- Protects two thin sensor sheaths that hang in a gas pipe of 50 mm bore. They are lifted out and cleaned once a year. Heights are taken from the pipe's axis.
- Sheaths: 3 mm across, side by side across the flow, 5.5 mm between centres. They hang from 22 mm down to -8.6 mm. Their sensing elements lie between -7.4 and 4.6 mm and need the free stream.
- Holder above, in 316L: a collar 14 mm across, with its underside at 24 mm, and a spigot below it, 11.8 mm across and 2 mm long.
- Everything passes through a 16 mm port on the way in and out.
- Gas: dry air, nitrogen, oxygen or natural gas at -40 to 220 °C, up to 600 Nm³/h. Pressure is equal on all sides.
- Yearly need: 2,000.

The sheaths need a cage that takes the knocks at cleaning and leaves the gas free to reach the elements. Tube of 14 x 1 mm does this: it slips over the spigot with 0.1 mm all round, stops flush on the collar, and clears the port by 1 mm a side.

It is sawn 40 mm long and reaches down to -16 mm. The open end stands 7.4 mm below the sheaths' tips, so it touches the port or the bench first.

Milling straight through both walls makes two windows, 10 mm wide and 30 mm long, from -12 to 18 mm. The sheaths span 8.5 mm, so each has 0.75 mm to the window's edge and the elements see the flow unshaded. The 3.5 mm corners suit an end mill. A closed ring remains at each end, 6 mm high at the collar and 4 mm at the tip. Saw and mill leave burrs and oil, which can catch fire in oxygen, so I have the guard deburred inside and out, then degreased for oxygen service. Both are done before it is welded on, because the 0.1 mm gap round the spigot would hold oil afterwards.

I chose 316L because a 1 mm wall has little to lose to corrosion, and it welds to the holder.

The model, in CadQuery:

```python
"""Guard. z = 0 is its open lower end, 16 mm below the pipe's axis; the gas runs along x."""

import cadquery as cq

ROD_D, ROD_WALL = 14, 1
GUARD_L, SLOT_W, SLOT_L, SLOT_R, SLOT_Z = 40, 10, 30, 3.5, 19

slot = (
    cq.Workplane("XY", origin=(0, 0, SLOT_Z))
    .box(2 * ROD_D, SLOT_W, SLOT_L)
    .edges("|X")
    .fillet(SLOT_R)
)

# Deburred inside and out, then degreased for oxygen service, before it is welded on
result = (
    cq.Workplane("XY")
    .circle(ROD_D / 2)
    .circle(ROD_D / 2 - ROD_WALL)
    .extrude(GUARD_L)
    .cut(slot)
)
```
